This is the body of a small six-legged robot; one is needed a year. Datum: X rearward from the body's middle, Z up from the hip axes.

- Hip brackets: three a side at X = -42, 6 and 54, on upright faces 40 mm apart. Each flange reaches from 20 mm ahead of its hip to 2.3 behind. It takes M2 screws 8 mm ahead at Z = ±4, and 2 mm dowels 8 and 16 mm ahead at Z = 0.
- Camera bush, 4.5 mm, at X = -58, its flange at Z = 7.5.
- Servo post, foot 16 x 4 mm, at X = 20, ending at Z = 6.8, with M2 threads 4 mm each side of the centreline.
- Circuit card below, 32 mm wide, on six M2 studs at X = -45.5, 2.5 and 50.5, 13 mm each side.
- Flat leads enter just behind each hip. A 4 mm cable is tied on top at X = 57.

A snagged foot twists one hip flange with 700 N mm. Use is indoors.

The hips need two upright faces 40 mm apart, and the card needs shelter between them. A 40 x 20 x 3 channel in 6061-T6 gives both, so the deck is sawn from it and milled.

- Length is 124 mm: the front end is flush with the first flange at X = -62, and the rear leaves room for the cable tie's two holes.
- Walls are cut to 16 mm, which centres the screws and dowels in their height. Inside they leave 34 mm, 1 mm a side for the card.
- Dowel holes are reamed to 1.98 mm, so the dowels stay in the deck. At 8 mm apart they take 700 / 8 = 88 N each.
- Notches 4.5 mm deep in the walls' free edges let the leads in; the rear pair runs out at the end.
- The top is milled down 0.5 mm between two edge rails. A slot 4.2 mm wide and 0.7 deep locates the post, whose screws are countersunk from below.

CAD program (CadQuery, mm):

```python
"""Deck. A channel with its top on z = 0 and its walls toward +z; X runs from front to rear."""

import cadquery as cq

BRACKET_L = 23  # from the axis to the outer face of the bracket's flange
BRACKET_W = 16  # length, across the deck, of the foot of the pan bracket, which is the servo post
WALL = 3
LEAD_IN = 0.3
PATTERN = 8
BRACKET_PATTERN_Z = 12
M2 = 2
M2_CLEAR = 2.2
DOWEL_TIGHT = 1.98
DECK_L = 124
DECK_W = 40
DECK_H = 16
RAIL_H = 0.5
HIP_PITCH = 48
FIRST_HIP_Y = -42
HIP_YS = [FIRST_HIP_Y + k * HIP_PITCH for k in range(3)]
NOTCH_FROM, NOTCH_TO, NOTCH_H = 1.5, 11.5, 4.5  # ways for the leads behind each hip bracket
DECK_TIE_Y, DECK_TIE_X, DECK_TIE_HOLE = 57, 3, 3
PAN_Y = -1
PIVOT_Y = -58
PAN_WALL = 4
PAN_SCREW_X = PAN_WALL / 2 - BRACKET_L  # the middle of the pan bracket's wall, from the servo's axis
PAN_SCREW_Y = PAN_Y - PAN_SCREW_X
PAN_SEAT, PAN_SEAT_PLAY = 0.7, 0.1  # the slot in the deck that locates the bracket's foot
BUSH_D = 4.5
CARD_Y = 2.5
CARD_HOLES = [(side * 13, y) for y in (-48, 0, 48) for side in (-1, 1)]
SUNK_HEAD_D = 4.48  # ISO 10642 M2
DECK_WALL_HOLES = [(y - BRACKET_PATTERN_Z + PATTERN / 2, (DECK_H + side * PATTERN) / 2) for y in HIP_YS for side in (-1, 1)]
DECK_DOWEL_HOLES = [(y - BRACKET_PATTERN_Z + side * PATTERN / 2, DECK_H / 2) for y in HIP_YS for side in (-1, 1)]
DECK_TIE_HOLES = [(DECK_TIE_Y, side * DECK_TIE_X) for side in (-1, 1)]
DECK_CARD_HOLES = [(CARD_Y + y, x) for x, y in CARD_HOLES]
DECK_PAN_HOLES = [(PAN_SCREW_Y, side * PATTERN / 2) for side in (-1, 1)]


def pan_seat(wider=0):
    """The slot across the deck; the corners of the pan bracket's foot stop where its round ends begin."""
    width = PAN_WALL + 2 * (PAN_SEAT_PLAY + wider)
    return cq.Workplane("XY", origin=(PAN_SCREW_Y, 0, RAIL_H)).slot2D(BRACKET_W + width, width, 90)


channel = cq.Workplane("XY", origin=(0, 0, WALL)).rect(DECK_L, DECK_W - 2 * WALL).extrude(DECK_H)
rail_gap = cq.Workplane("XY").rect(DECK_L, DECK_W - 2 * WALL).extrude(RAIL_H)
notches = (
    cq.Workplane("XY", origin=(0, 0, DECK_H - NOTCH_H))
    .pushPoints([(y + (NOTCH_FROM + NOTCH_TO) / 2, 0) for y in HIP_YS])
    .rect(NOTCH_TO - NOTCH_FROM, DECK_W)
    .extrude(NOTCH_H)
)
wall_holes = (
    cq.Workplane("XZ", origin=(0, DECK_W / 2, 0))
    .pushPoints(DECK_WALL_HOLES)
    .circle(M2 / 2)
    .extrude(DECK_W)
)

deck = (
    cq.Workplane("XY")
    .box(DECK_L, DECK_W, DECK_H, centered=(True, True, False))
    .cut(channel)
    .cut(rail_gap)
    .cut(notches)
    .cut(wall_holes)
)

# reamed holes through the walls, with their lead-ins on the outside
deck = (
    deck.copyWorkplane(cq.Workplane("XZ", origin=(0, -DECK_W / 2, 0)))
    .pushPoints(DECK_DOWEL_HOLES)
    .cskHole(DOWEL_TIGHT, DOWEL_TIGHT + 2 * LEAD_IN, 90, depth=WALL)
)
deck = (
    deck.copyWorkplane(cq.Workplane("ZX", origin=(0, DECK_W / 2, 0)))
    .pushPoints([(z, x) for x, z in DECK_DOWEL_HOLES])
    .cskHole(DOWEL_TIGHT, DOWEL_TIGHT + 2 * LEAD_IN, 90, depth=WALL)
)

deck = deck.cut(pan_seat().extrude(PAN_SEAT)).cut(pan_seat(LEAD_IN).extrude(LEAD_IN, taper=45))

deck = (
    deck.cut(cq.Workplane("XY").center(PIVOT_Y, 0).circle(BUSH_D / 2).extrude(WALL))
    .cut(cq.Workplane("XY").pushPoints(DECK_TIE_HOLES).circle(DECK_TIE_HOLE / 2).extrude(WALL))
    .cut(cq.Workplane("XY").pushPoints(DECK_CARD_HOLES).circle(M2 / 2).extrude(WALL))
    .edges(cq.selectors.NearestToPointSelector((PIVOT_Y, 0, RAIL_H)))
    .chamfer(LEAD_IN)
)

result = (
    deck.copyWorkplane(cq.Workplane("XY", origin=(0, 0, WALL)))
    .pushPoints(DECK_PAN_HOLES)
    .cskHole(M2_CLEAR, SUNK_HEAD_D, 90, depth=WALL)
)
```
